- Covers the clamp where a side arm of a spraying drone leaves the body, against spray, crop and snagged hoses.
- Datum: the craft's centre; x out along the arm's axis, z up.
- Body wall: at x 124 level with the arm's axis, leaning inward by 0.7 degrees as it rises from there, and by 2 degrees as it falls.
- Arm: a 30 mm tube on the axis, which is already in place when the cover goes on from above.
- Clamp to be covered: x 126 to 162, 53 mm wide, screw heads up to z 24. Two gussets under it reach y ±27.7.
- Fixing point: one boss at x 131, y 0, top at z 32, with an M3 thread for an M3 x 8 button-head screw.
- No load but wind, rinsing and knocks.
- 6,000 a year.

The tube is already there, so the cover has to drop over it. Its outer end has a notch 31 mm wide at the axis, which flares downward to find the tube.

It is a moulded hood in PA6-GF30 with a 2 mm wall, 62 mm wide, from x 125 to 170. The skirt reaches 20 mm below the axis and leaves about 1 mm beside the gussets. The tube keeps the hood from turning on its single screw: the notch leaves 0.5 mm on each side of it, 39 mm from the screw, and so meets it after 0.7 degrees, before the skirt reaches the gussets. The top is at z 41, so the screw sits in a well with a 2 mm floor on the boss.

The end toward the body is open and stands 1 to 2 mm clear of the wall. In the mould a slide shuts that end, while the core forms the notch. The top edge at the outer end is rounded 13 mm, and those along the sides 7 mm, so that hoses slide off. A low band, 3 mm wide, runs round the hood.

The part in build123d (millimetres):

```python
"""Side cowl."""

import math
from build123d import *

ARMS = (1, 2, 3, 4, 5, 6)
SIDE_ARMS = (1, 4)
DRAFT = 1
M3_CLEAR = 3.4
RIM_DRAFT = 0.7
RIB_DRAFT = 0.6
TUBE_D = 30
CORNER_CLAMP_R, SIDE_CLAMP_R = 127, 144
COVER_BOSS_X, COVER_BOSS_Z = 13, 32
WELL_D, WELL_WALL, WELL_FLOOR = 7, 1.5, 2
COWL_FROM, COWL_TO, COWL_W, COWL_TOP, COWL_SKIRT, COWL_WALL, COWL_ROUND = 125, 170, 62, 41, 20, 2, 13
COWL_BAND_X, COWL_BAND_H = (144.5, 147.5), 0.6
X_WAY = Plane.YZ
ADD, CUT, KEEP = Mode.ADD, Mode.SUBTRACT, Mode.INTERSECT


def tan(angle):
    return math.tan(math.radians(angle))


def turned(profile, way=Plane.XY, mode=ADD):
    """Revolves a profile of (radius, height) about the normal of way, into the part being built."""
    section = Face(Wire.make_polygon([(r, 0, z) for r, z in profile]))
    add(way * Solid.revolve(section, 360, Axis.Z), mode=mode)


def peg(d, start, end, way=Plane.XY, mode=ADD, draft=0):
    """A round boss or hole, d across at start, that narrows toward end by its draft."""
    turned([(0, start), (d / 2, start), (d / 2 - abs(end - start) * tan(draft), end), (0, end)], way, mode)


def bore(d, start, end, way=Plane.XY, draft=0):
    peg(d, start, end, way, CUT, draft)


def outline(points, radius=0):
    """A flat polygon with rounded corners."""
    face = Face(Wire.make_polygon([(x, y, 0) for x, y in points]))
    return face.fillet_2d(radius, face.vertices()) if radius else face


def oblong(width, length, radius=0, x=0, y=0):
    return outline([(x + i * width / 2, y + j * length / 2) for i, j in ((-1, -1), (1, -1), (1, 1), (-1, 1))], radius)


def slab(face, start, end, way=Plane.XY, mode=ADD, draft=0):
    """Extrudes a flat outline from start to end along the normal of way; it narrows toward end by its draft."""
    solid = Solid.extrude(Pos(0, 0, start) * face.faces()[0], (0, 0, end - start))
    if draft:
        sides = [side for side in solid.faces() if abs(side.normal_at().Z) < 0.5]
        solid = solid.draft(sides, Plane((0, 0, start), z_dir=(0, 0, end - start)), draft)
    add(way * solid, mode=mode)


def arm_angle(arm):
    return 60 * (arm - 1)


def clamp_place(arm):
    """The side clamps sit outside the wall and are turned end for end."""
    side = arm in SIDE_ARMS
    return Rot(0, 0, arm_angle(arm)) * Pos(SIDE_CLAMP_R if side else CORNER_CLAMP_R, 0, 0) * Rot(0, 0, 180 * side)


def screw_well(top):
    """The tube of a sunk screw, standing on a clamp's boss."""
    peg(WELL_D + 2 * WELL_WALL + 2 * (top - COVER_BOSS_Z) * tan(DRAFT), top, COVER_BOSS_Z, draft=DRAFT)


def screw_well_hole(top):
    seat = COVER_BOSS_Z + WELL_FLOOR
    bore(WELL_D + 2 * (top - seat) * tan(DRAFT), top, seat, draft=DRAFT)
    bore(M3_CLEAR, COVER_BOSS_Z - 1, top)


COVER_SCREWS = [clamp_place(arm) * Pos(COVER_BOSS_X, 0) for arm in ARMS]


def cowl_form(inset):
    with BuildPart() as form:
        slab(oblong(2 * (COWL_TO - inset), COWL_W - 2 * inset), -COWL_SKIRT, COWL_TOP - inset, draft=DRAFT)
        fillet(form.edges().filter_by(Axis.Y).group_by(Axis.Z)[-1], COWL_ROUND - inset)
        fillet([e for e in form.edges() if abs(e.center().Y) > 10 and e.center().Z > 1 - COWL_SKIRT], 7 - inset)
    return form.part


def cowl_end(mode=CUT):
    """All that lies behind the cowl's end, where it meets the body."""
    slab(outline([(-200, -COWL_SKIRT), (COWL_FROM, -COWL_SKIRT), (COWL_FROM + 100 * tan(RIM_DRAFT), 100 - COWL_SKIRT), (-200, 100 - COWL_SKIRT)]), -COWL_W, COWL_W, Plane.XZ, mode)


def cowl_slot(mode):
    """The notch by which the cowl drops over the arm."""
    gap = TUBE_D + 1
    peg(gap, COWL_TO - 10, COWL_TO + 30, X_WAY, mode)
    slab(outline([(-gap / 2, 0), (gap / 2, 0), (gap / 2 + 2, -30), (-gap / 2 - 2, -30)]), COWL_TO - 10, COWL_TO + 30, X_WAY, mode)


band, outer, room = (cowl_form(inset) for inset in (-COWL_BAND_H, 0, COWL_WALL))
with BuildPart() as cowl:
    add(band)
    slab(oblong(COWL_BAND_X[1] - COWL_BAND_X[0], 2 * COWL_W, x=sum(COWL_BAND_X) / 2), -COWL_SKIRT, COWL_TOP + 2, mode=KEEP, draft=RIB_DRAFT)
    add(outer)
    add(room, mode=CUT)
    cowl_end()
    cowl_slot(CUT)
    with Locations(COVER_SCREWS[0]):
        screw_well(COWL_TOP - 1)
        screw_well_hole(COWL_TOP)

result = cowl.part
```
